On an 8 mm ball-screw journal, a lock nut has to clamp the inner rings of two 8 x 22 x 7 bearings, but it cannot reach them directly. Something must carry its force from the outer bearing's inner ring, which ends at 12.5 mm diameter, without rubbing on the shield that starts at 12.6. Taking that ring's face as zero, a housing wall with an 18.5 mm bore ends at 6 mm, and beyond it is an open pocket where a spanner can hold the nut, 14 mm across flats and 6.5 high. The journal's M8 x 1 thread begins at 4 mm. The part turns with the screw at up to 3000 rpm and passes a peak thrust of 2160 N as well as the clamping force. 400 are needed a year.

A plain ring does this, turned from 303 stainless bar in one chucking. Its outside is 11.5 mm, so it bears on the inner ring alone and stays 0.5 mm per side inside the shield. The bore is 8.1 mm, an easy slide over the journal.

Length is the real choice. At 5.5 mm the ring covers the start of the thread by 1.5 mm, so the nut can always tighten, and it puts 6 of the nut's 6.5 mm into the open pocket for the spanner.

Both outer edges have a 0.2 mm chamfer. That leaves an end face from 8.1 to 11.1 mm, or 45 mm², and 2160 N on it is 48 MPa, to which the clamping force adds. The ends must be faced parallel, since a tilted face would bend the journal as the nut is tightened.

The part in FreeCAD (millimetres):

```python
"""Spacer 8."""

import FreeCAD as App
import Part
from FreeCAD import Vector

journal = 8
spacer_d = 11.5
SPACER_L, SPACER_EDGE = 5.5, 0.2


def spacer(journal, spacer_d):
    ring = Part.makeCylinder(spacer_d / 2, SPACER_L)
    ring = ring.cut(Part.makeCylinder((journal + 0.1) / 2, SPACER_L))
    rims = [e for e in ring.Edges
            if isinstance(e.Curve, Part.Circle) and abs(e.Curve.Radius - spacer_d / 2) < 1e-6]
    return ring.makeChamfer(SPACER_EDGE, rims)


result = spacer(journal, spacer_d)
Part.show(result)
```
